A power board has to be mounted on the flat side of a plywood keel in an aircraft's battery bay. Design what holds it there.

The board is 96 × 60 × 1.6 mm, with four holes on 86 × 50 mm. It takes 2.9 × 9.5 tapping screws from the front. Solder tails stand up to 2.5 mm out of the back, almost anywhere between the holes, and must not touch anything. Board and plugs weigh up to 0.15 kg, about 4.4 N at 3 g. Fitters pull the plugs straight off by hand, with perhaps 50 N. The bay sees −25 °C and warm power electronics. We need sixteen a year, and every gram counts.

Sixteen a year with posts and a frame in one piece suits nylon powder printing. PA12 also insulates and takes self-tapping screws.

Four posts, 6.6 mm across and 9 mm high, stand on the 86 × 50 pattern. A screw goes 9.5 − 1.6 = 7.9 mm into its 2.3 mm hole, so its tip stays off the plywood.

A rectangular frame, 93 × 57 mm outside with 7 mm wide sides, joins the posts. It keeps them on pitch and gives a wide face to glue to the keel, which matters when a plug is pulled. The middle is open to save weight.

The frame is only 6 mm high, so 3 mm remain under the board, enough for 2.5 mm solder tails even where they lie over a side.

The part in build123d (millimetres):

```python
"""Board cradle."""

from build123d import *

BOARD_HOLES = (86, 50)
BOARD_POST = 9
ON_FLOOR = (Align.CENTER, Align.CENTER, Align.MIN)

with BuildPart() as cradle:
    with BuildSketch():
        Rectangle(BOARD_HOLES[0] + 7, BOARD_HOLES[1] + 7)
        Rectangle(BOARD_HOLES[0] - 7, BOARD_HOLES[1] - 7, mode=Mode.SUBTRACT)
    extrude(amount=6)
    fillet(cradle.edges().filter_by(Axis.Z), 3.4)
    with GridLocations(*BOARD_HOLES, 2, 2):
        Cylinder(3.3, BOARD_POST, align=ON_FLOOR)
        Cylinder(1.15, BOARD_POST, align=ON_FLOOR, mode=Mode.SUBTRACT)

result = cradle.part
```
